Behind a 57 mm square servo motor this part encloses two circuit boards and cools one of them. Zero is the motor's rear face; z runs rearward, x right, y down. Up to 42 mm of depth is free.

- Motor: corners cut back 9.3 × 9.3, to pass its mounting screws; register 52.94 across, 1.2 high; M3 × 35 screws at (±16, ±25), to enter 9 deep; 3 mm guide pins at ±(25, 16), 9 proud.
- Power board: 50 across, rear face at z 20.7, M2.5 studs at (±14.5, ±14.5). A tab 22.6 wide reaches up to y −25.5, and the lower edge ends at y 23.3, so that the board can go in 1.7 low and then rise with its switch. The second board, 50 across, stands in front of it at z 6.5 to 8.1. The power board's transistors cover 33 × 7, centred at y 7.3, and need a heat path through a 1 mm soft pad.
- Setting switch on that board: keys 14.3 wide round x −2, z 13.9 to 17.9, up to y −27.4, worked from above.
- Connector box on the right: M2.5 at z 5.5 and 19.5, y ±11.5; its wires enter through 16 × 14 at z 10.

Air reaches 40 °C. 20,000 a year.

Heat from the transistors decides the material: A380, die-cast, with slides for the side openings, then painted, and milled last: a coat of 0.03 in the recess would use up the register's 0.06 of play.

The floor is 2.5 thick. Four posts hold the board at z 20.7, and a plateau comes within 0.85 of it, which squeezes the 1 mm pad by 15%. Behind the floor stand eight long and four short fins, 5 high at a pitch of 4.2. The back face lies at z 26, so M3 × 35 screws enter the motor by 9.

The room is round, 26.2 in radius, with a bay toward the top for the switch. A window of 17 × 6 gives access to its keys. A 53 mm recess takes the motor's register, and 3.2 holes with lead-ins receive the guide pins.

The outer walls have draft, so the right side is milled flat at x 27.9 to seat the connector box, with a port for its wires.

CAD program (build123d, mm):

```python
"""Drive housing. Zero is the motor's rear face, z rearward, y down.

Stations, and all names in _AT, count from the face of the motor's front flange, 78 ahead of zero.
The pod is the connector box; the rear bell is the motor's rear end.
"""

from math import radians, tan
from build123d import *

FRAME = 57
RELIEF, RELIEF_R, LOBE_R = 9.3, 4.4, 2  # corner reliefs behind the flange
FRONT_BELL_L, STACK_L, REAR_BELL_L, HOUSING_L = 17, 40, 21, 26
STACK_AT = FRONT_BELL_L
REAR_BELL_AT = STACK_AT + STACK_L
HOUSING_AT = REAR_BELL_AT + REAR_BELL_L
DRAFT, CORE_DRAFT, ROOT_R = 1, 2, 0.8
LEAD_IN = 0.4
SCREW_NEAR, SCREW_FAR = 16, 25
HOUSING_SCREWS = [(x, y) for y in (-SCREW_FAR, SCREW_FAR) for x in (-SCREW_NEAR, SCREW_NEAR)]
M3_CLEAR = 3.4
REGISTER_D = 53
REGISTER_H = 1.2
GUIDES = [(side * SCREW_FAR, side * SCREW_NEAR) for side in (-1, 1)]  # ISO 2338 pins
GUIDE_L = 16
GUIDE_SUNK = 7
GUIDE_CLEAR = 3.2
CREASE = 9
FIN_PITCH, FIN_T, FIN_H, FIN_DRAFT, FIN_ROOT_R = 4.2, 2, 5, 3, 0.5
LONG_FINS, SHORT_FINS, SHORT_FIN_L = 8, 4, 24
WINDOW_X, WINDOW_AT, WINDOW_L, WINDOW_W, WINDOW_R = -2, 94, 17, 6, 0.8
ROOM_R, ROOM_DRAFT, FLOOR_T, BAY_W, BAY_TOP = 26.2, 1.2, 2.5, 24.6, 26.5
LOBE_CORE_D, LOBE_CORE_DEPTH = 3.6, 12
LOBE_CORES = [(x, -y) for x, y in GUIDES]
GUIDE_HOLE_DEPTH = GUIDE_L - GUIDE_SUNK + 1
PORT_AT, PORT_L, PORT_W, LAND_X = 88, 14, 16, 27.9  # cable port and land under the pod
POD_SCREW_Y = 11.5
POD_SCREWS, BELL_SCREWS = ([(station, side * POD_SCREW_Y) for station in stations for side in (-1, 1)] for stations in ((83.5, 97.5), (62.5,)))
POST_D = 6
POSTS = [(x, y) for y in (-14.5, 14.5) for x in (-14.5, 14.5)]
POWER_AT = 98.7  # underside
PAD_L = 33
PAD_W = 7
PAD_GAP = 0.85
BRIDGE_Y = -7.3
ON_TOP = (Align.CENTER, Align.CENTER, Align.MIN)


def slope(depth, angle):
    return depth * tan(radians(angle))


def section(*points):
    """Half a section through the z axis; a point is radius, z and, if it is rounded, its corner radius."""
    with BuildSketch(Plane.XZ) as sketch:
        Polygon(*[p[:2] for p in points], align=None)
        for p in points:
            if len(p) == 3:
                fillet(sketch.vertices().sort_by_distance((p[0], p[1], 0))[0], p[2])
    return sketch.sketch


def body_outline(z=0):
    """The square of the body, with its corners relieved for the mounting screws."""
    with BuildSketch(Plane.XY.offset(z)) as sketch:
        Rectangle(FRAME, FRAME)
        with GridLocations(FRAME, FRAME, 2, 2):
            RectangleRounded(2 * RELIEF, 2 * RELIEF, RELIEF_R, mode=Mode.SUBTRACT)
        fillet([v for v in sketch.vertices() if max(abs(v.X), abs(v.Y)) > FRAME / 2 - 0.01], LOBE_R)
    return sketch.sketch


def blind_hole(d, depth, drill_d, drill, z=0, way=1):
    """A blind tapped or reamed hole from z, with the drill's run-on and point."""
    r = drill_d / 2
    points = [(0, 0), (d / 2, 0), *([(d / 2, depth), (r, depth)] if d > drill_d else []), (r, drill), (0, drill + r / tan(radians(59)))]
    with BuildPart() as hole:
        revolve(section(*[(a, z + way * b) for a, b in points]), Axis.Z)
    return hole.part


def housing_room():
    """The drive housing's inside: round, with a bay under the switch window."""
    with BuildPart() as room:
        depth = HOUSING_L - FLOOR_T
        with BuildSketch():
            Circle(ROOM_R)
        extrude(amount=depth, taper=ROOM_DRAFT)
        with BuildSketch():
            with Locations((0, -BAY_TOP / 2)):
                RectangleRounded(BAY_W, BAY_TOP, 1.5)
        extrude(amount=depth, taper=ROOM_DRAFT)
        chamfer(room.edges().group_by(Axis.Z)[-1], ROOT_R / 2)
    return room.part


def switch_window(inner):
    """The window over the setting switch, from the outside down to a height above the axis."""
    with BuildPart() as window:
        with BuildSketch(Plane((WINDOW_X, -FRAME / 2, WINDOW_AT - HOUSING_AT), (1, 0, 0), (0, 1, 0))):
            RectangleRounded(WINDOW_L, WINDOW_W, WINDOW_R)
        extrude(amount=FRAME / 2 - inner, taper=CORE_DRAFT)
    return window.part


def cable_port(inner):
    """The port toward the pod, from the outside in to a distance from the axis"""
    with BuildPart() as port:
        with BuildSketch(Plane((FRAME / 2, 0, PORT_AT - HOUSING_AT), (0, 1, 0), (-1, 0, 0))):
            RectangleRounded(PORT_W + 0.4, PORT_L + 0.4, 1.5)
        extrude(amount=FRAME / 2 - inner, taper=CORE_DRAFT)
    return port.part


def housing_shell():
    """The drive housing with all that the die forms along the shaft."""
    floor, posts = HOUSING_L - FLOOR_T, POWER_AT - HOUSING_AT
    back_width = FRAME - 2 * slope(HOUSING_L - CREASE, DRAFT) - 0.1
    room = housing_room()
    with BuildPart() as shell:
        extrude(body_outline(CREASE), -CREASE, taper=1.5 * DRAFT)
        extrude(body_outline(CREASE), HOUSING_L - CREASE, taper=DRAFT)
        add(room, mode=Mode.SUBTRACT)
        with BuildSketch():
            with Locations(LOBE_CORES):
                Circle(LOBE_CORE_D / 2)
        extrude(amount=LOBE_CORE_DEPTH, taper=CORE_DRAFT, mode=Mode.SUBTRACT)
        # Cooling fins
        with BuildSketch(Plane.XY.offset(HOUSING_L)):
            with GridLocations(0, FIN_PITCH, 1, LONG_FINS):
                Rectangle(back_width, FIN_T)
            with GridLocations(0, FIN_PITCH * (LONG_FINS + SHORT_FINS / 2), 1, 2):
                with GridLocations(0, FIN_PITCH, 1, SHORT_FINS // 2):
                    Rectangle(SHORT_FIN_L, FIN_T)
        extrude(amount=FIN_H, taper=FIN_DRAFT)
        back = shell.faces().filter_by(Plane.XY).filter_by_position(Axis.Z, HOUSING_L - 0.01, HOUSING_L + 0.01)[0]
        fillet([edge for root in back.inner_wires() for edge in root.edges().filter_by(Axis.X)], FIN_ROOT_R)
        with BuildSketch(Plane.XY.offset(HOUSING_L)):
            with Locations([(x, y / abs(y) * FIN_PITCH * (LONG_FINS - 1) / 2) for x, y in POSTS]):
                Circle(2.4)
        extrude(amount=FIN_H, taper=FIN_DRAFT)
        # Posts for the power board, and the plateau under its transistors
        with BuildSketch(Plane.XY.offset(floor)):
            with Locations(POSTS):
                Circle(POST_D / 2)
        extrude(amount=posts - floor, taper=FIN_DRAFT)
        with BuildSketch(Plane.XY.offset(floor)):
            with Locations((0, -BRIDGE_Y)):
                RectangleRounded(PAD_L + 1, PAD_W + 0.4, 1.5)
        extrude(amount=posts + PAD_GAP - floor, taper=FIN_DRAFT)
    return shell.part


shell, window, port = housing_shell(), switch_window(25), cable_port(23)
guide_hole = blind_hole(GUIDE_CLEAR, GUIDE_HOLE_DEPTH, GUIDE_CLEAR, GUIDE_HOLE_DEPTH)
with BuildPart() as housing:
    add(shell)
    add([window, port], mode=Mode.SUBTRACT)
    # Register for the rear bell
    revolve(section((0, 0), (REGISTER_D / 2 + 0.3, 0), (REGISTER_D / 2, 0.3), (REGISTER_D / 2, REGISTER_H + 0.3), (0, REGISTER_H + 0.3)), Axis.Z, mode=Mode.SUBTRACT)
    # Flat land for the pod, with four M2.5
    with BuildSketch(Plane.YZ.offset(LAND_X)):
        Rectangle(FRAME, 4 * HOUSING_L)
    extrude(amount=1, mode=Mode.SUBTRACT)
    with BuildSketch(Plane.YZ.offset(LAND_X)):
        with Locations([(y, station - HOUSING_AT) for station, y in POD_SCREWS]):
            Circle(2.5 / 2)
    extrude(amount=-6.5, mode=Mode.SUBTRACT)
    with Locations(HOUSING_SCREWS):
        Hole(M3_CLEAR / 2)
    with Locations(POSTS):
        Hole(2.5 / 2)
    # Holes for the guide pins, with lead-ins
    with Locations(GUIDES):
        add(guide_hole, mode=Mode.SUBTRACT)
        Cone(GUIDE_CLEAR / 2 + LEAD_IN, GUIDE_CLEAR / 2, LEAD_IN, align=ON_TOP, mode=Mode.SUBTRACT)

result = housing.part
```
